- Core of a robot thumb's last segment: it turns on the end joint and carries a soft rubber tip.
- Datum: the end joint, with X to the tip, Y to the gripping side and Z along the joint.
- Joint: a fixed 3.02 mm sleeve across a fork with a 6.6 mm gap; 29° of travel.
- Driving link: 2.5 mm thick at Z 0, on a pin 2.02 × 6.3 mm that is fixed in this part, 7.2 mm from the joint at 245° from X. The link's lever about the joint is never below 5.9 mm.
- Return spring: coiled round the sleeve, 4.2 mm across and 1.5 long. One leg needs a stop at (3.9, 0.8); 3.6 N mm.
- Rubber tip: ends at X 23. Its outside is Y −8.6 to 4.2 and 12.8 wide at X 8, and Y −6.8 to 4.5 and 12 wide at X 15.
- Load: 15 N towards the back at X 15.
- Yearly need: 1,000.

The load is small: 15 × 15 = 225 N mm about the joint, and so at most 225 / 5.9 = 38 N in the link. What counts is that joint and link pin stay parallel. The core is therefore profiled, reamed and slotted in one milling set-up from 7075-T6, then faced off its stock and hard anodised.

It is 6.4 mm wide, which leaves 0.1 mm on each side in the fork. A 2.7 mm slot takes both the link and the return spring and leaves ears of 1.85 mm. The slot's floor slants past the joint, so the spring's leg rests against it where the stop is needed. The joint's bore is 3.05 mm to run on the sleeve; the link pin's holes are 2.00 mm for a press fit. Both sizes hold after anodising: a hard layer 0.03 mm thick, half of it growing outwards, narrows a bore by 0.03 mm, which is all the play on the sleeve. So the joint's bore is reamed to 3.08 mm first, and the link pin's holes are plugged in the bath.

In front, a tang 6 mm deep at its root carries the rubber, which is bonded on. It ends at X 16, just past the point of load, in a rounded nose, and leaves 7 mm of soft tip beyond.

The model, in build123d:

```python
"""Thumb tip core."""

import math
from build123d import *

PIN = 2
SLEEVE_RUN = 3.05
SLOT = 2.7
EYE_R = 2.1
HUB_R = 2.7
SHORT_LINK_END = (7.2, 245)
TIP_CORE_W, THUMB_TANG, THUMB_TANG_END, TIP_SLOT = 6.4, (-4.6, 1.4), 16, ((5, -12), (-0.2, -3.6), (7.4, 4))


def polar(radius, angle, about=(0, 0)):
    return about[0] + radius * math.cos(math.radians(angle)), about[1] + radius * math.sin(math.radians(angle))


def lobes(*circles):
    """The face inside a band laid anticlockwise round circles (x, y, r); a negative r is a hollow, 0 a corner."""
    lines, edges = [], []
    for (x0, y0, r0), (x1, y1, r1) in zip(circles, circles[1:] + circles[:1]):
        out = math.degrees(math.atan2(y1 - y0, x1 - x0) - math.acos((r0 - r1) / math.hypot(x1 - x0, y1 - y0)))
        lines.append((polar(r0, out, (x0, y0)), polar(r1, out, (x1, y1)), out))
    for (x, y, r), before, after in zip(circles, lines[-1:] + lines, lines):
        if r:
            turn = (after[2] - before[2]) % 360 - (360 if r < 0 else 0)
            edges.append(Edge.make_three_point_arc(before[1], polar(r, before[2] + turn / 2, (x, y)), after[0]))
        edges.append(Edge.make_line(after[0], after[1]))
    face = Face(Wire(edges))
    return face if face.normal_at().Z > 0 else -face


def outline(corners):
    """The face inside corners (x, y, radius), listed anticlockwise."""
    circles = []
    for before, (x, y, r), after in zip(corners[-1:] + corners, corners, corners[1:] + corners[:1]):
        come = math.atan2(y - before[1], x - before[0])
        turn = (math.atan2(after[1] - y, after[0] - x) - come + math.pi) % math.tau - math.pi
        r = math.copysign(r, turn)
        circles.append((*polar(r / math.cos(turn / 2), math.degrees(come + turn / 2) + 90, (x, y)), r))
    return lobes(*circles)


def tip_core_outline():
    back, front = THUMB_TANG
    return lobes((0, 0, HUB_R), (*polar(*SHORT_LINK_END), EYE_R), (6, back - 4, -4), (THUMB_TANG_END - 2, (back + front) / 2 + 0.5, 2),
                 (4.2, front + 3.9, -4))


with BuildPart() as core:
    extrude(tip_core_outline(), TIP_CORE_W / 2, both=True)
    extrude(outline([(-10, -12, 0), *[(x, y, 0) for x, y in TIP_SLOT], (-10, 4, 0)]), SLOT / 2, both=True, mode=Mode.SUBTRACT)
    Hole(SLEEVE_RUN / 2)
    with Locations(polar(*SHORT_LINK_END)):
        Hole(PIN / 2)

result = core.part
```
